- Front end of an underwater thruster; houses and cools its speed controller.
- Datum: the rear rim, z forward. Angles are about the axis, with the cable at 90 degrees.
- Behind it: a 43 mm pod. A 37 mm flange enters 13 mm, with radial M3 threads at z 6.5, at 135 and 315 degrees.
- Controller: board 30 x 16 x 5 mm with 9 mm terminals behind, running at 18 A, 28 A at peak. It is potted up to z 16 from the front.
- Cable boot: 12 mm, radial, at z 24.
- A hex key must reach a collar screw at z 9.7, 45 degrees. Water must reach the bearing behind.
- 200 a year, for fresh water.

The controller's heat should go straight to the water, so the housing is aluminium and the board lies on its solid front floor. The shape is round apart from a few cross holes, so it is turned from bar and anodised.

Outside it continues the 43 mm pod and ends in a half sphere of 21.5 mm radius. The 37 mm bore fits the flange, leaves a 3 mm wall and clears the board's 34 mm diagonal. The floor at z 33.5 leaves 17.5 mm for potting, against 14 mm of board and terminals.

Two countersunk M3 screws hold the nose without standing in the flow. The key has a 4.5 mm hole. A 3 mm hole at z 14.5, between flange and potting, is for injecting the resin with the nose pointing down. Both then stay open and let water to the bearing.

The model, in CadQuery:

```python
"""Nose cone. Here z = 0 lies 16 mm behind the rear rim, so every z is 16 more than in the brief."""

import math

import cadquery as cq

M3_CLEAR = 3.4
M3_SINK = 6.9
POD_D = 43
WEB_Z = 9
WEB_T = 7
BASE_FRONT = WEB_Z + WEB_T
SLEEVE_FLANGE = 1.5
WASHER_T = 1.5
FLANGE_D = 37
FLANGE_FRONT = 29
CUP_FLOOR = 18.5
END_PLAY = 0.2
COLLAR_L = 8
COLLAR_Z = CUP_FLOOR + SLEEVE_FLANGE + END_PLAY + WASHER_T
SET_Z = COLLAR_Z + COLLAR_L / 2
DOME_Z, NOSE_FLOOR, NOSE_SCREW_Z, KEY_HOLE, FILL_HOLE, POTTING_Z, NOSE_CABLE_Z = 43, 49.5, 22.5, 4.5, 3, 32, 40
BOOT_D = 12


def radial(angle, radius, z):
    """A seat that looks outward from the shaft."""
    c, s = math.cos(math.radians(angle)), math.sin(math.radians(angle))
    return cq.Workplane(cq.Plane(origin=(radius * c, radius * s, z), xDir=(0, 0, -1), normal=(c, s, 0)))


NOSE_SEATS = [radial(angle, POD_D / 2, NOSE_SCREW_Z) for angle in (135, 315)]
KEY_SEAT, FILL_SEAT = radial(45, POD_D / 2, SET_Z), radial(225, POD_D / 2, (FLANGE_FRONT + POTTING_Z) / 2)
CABLE_ENTRY = radial(90, POD_D / 2, NOSE_CABLE_Z)

pod, bore = POD_D / 2, FLANGE_D / 2
nose = (
    cq.Workplane("XZ")
    .moveTo(0, NOSE_FLOOR)
    .lineTo(bore, NOSE_FLOOR)
    .lineTo(bore, BASE_FRONT + 0.4)
    .lineTo(bore + 0.4, BASE_FRONT)
    .lineTo(pod, BASE_FRONT)
    .lineTo(pod, DOME_Z)
    .tangentArcPoint((0, DOME_Z + pod), relative=False)
    .close()
    .revolve(360, (0, 0), (0, 1))
)
for seat in NOSE_SEATS:
    nose = nose.copyWorkplane(seat).cskHole(M3_CLEAR, M3_SINK, 90, depth=pod)
for seat, d in ((KEY_SEAT, KEY_HOLE), (FILL_SEAT, FILL_HOLE), (CABLE_ENTRY, BOOT_D)):
    nose = nose.copyWorkplane(seat).hole(d, pod)

result = nose
```
